Please design the conductor that takes 30 A from a flexible lead to a fuse clip, on the face of a thermoset deck. Measure from the clip's screw.

The clip has a foot 11 mm wide and an M5 screw. The lead's ring terminal, also M5, sits 23.5 mm outward. Under both, the deck has pockets 10 mm across and 5 mm deep. The deck also has a pilot hole for a 4.8 mm thread-cutting screw 14.5 mm inward, and two ribs 13.3 mm apart that can guide the strap's sides 7 mm inward.

Both joints carry current for years on a warm moulding that slowly creeps, and must stay tight. They are done up from the front only. We need 3,000 a year.

Joints that stay tight on a creeping deck must not grip the deck at all. So the strap carries its own threads: clinch nuts pressed into 6.4 mm holes at the clip and the lead, hanging free in the deck's pockets. There each screw squeezes only metal. A third hole, 5.5 mm, takes the screw that merely holds the strap down.

It is flat ETP copper, 52 x 14.4 x 3 mm, laser-cut and silver-plated for lasting contact. Its inner end is only 13 mm wide and fits between the ribs, which stop it turning while screws are tightened. That width would leave only 6.5 mm from a nut's centre to each side, where makers ask 7.1 mm for M5, and the sides could bulge under the press. So from 4.5 mm inward of the clip's screw to the outer end, the strap is 14.4 mm wide, which leaves 7.2 mm. The narrowest section in the current's path is beside a nut: (14.4 − 6.4) x 3 = 24 mm², so 30 A makes 1.25 A/mm². The strap adds little heat next to the fuse. With no bends, there is nothing to form after cutting.

The part in OpenSCAD (millimetres):

```openscad
// Fuse strap. The origin is the fuse's middle, on the deck's face, 52.5 mm inward of the clip's screw.
// x runs outward; the sizes named _Y are places along it.

$fn = 96;

CLEAR_M5 = 5.5;
CLINCH_M5 = 6.4;
STRAP_T = 3;
STRAP_W = 13;  // between the deck's ribs
NUT_W = 14.4;  // round the clinch nuts, which need 7.1 from centre to edge
WIDE_Y = 48;  // the wide part starts here, clear of the ribs
FIXING_Y = 38;
CLIP_Y = 52.5;
LINK_Y = 76;

module holes(d, places) {
    for (p = places)
        translate(p) circle(d = d);
}

// A copper strap. Its terminals have clinch nuts, so that no moulding lies in their grip.
module strap(start, end, fixing, terminals) {
    linear_extrude(STRAP_T)
        difference() {
            for (p = [[start, STRAP_W], [WIDE_Y, NUT_W]])
                translate([p[0], -p[1] / 2])
                    offset(r = 2) offset(delta = -2)
                        square([end - p[0], p[1]]);
            holes(CLEAR_M5, [[fixing, 0]]);
            holes(CLINCH_M5, [for (x = terminals) [x, 0]]);
        }
}

strap(FIXING_Y - 6.5, LINK_Y + 7.5, FIXING_Y, [CLIP_Y, LINK_Y]);
```
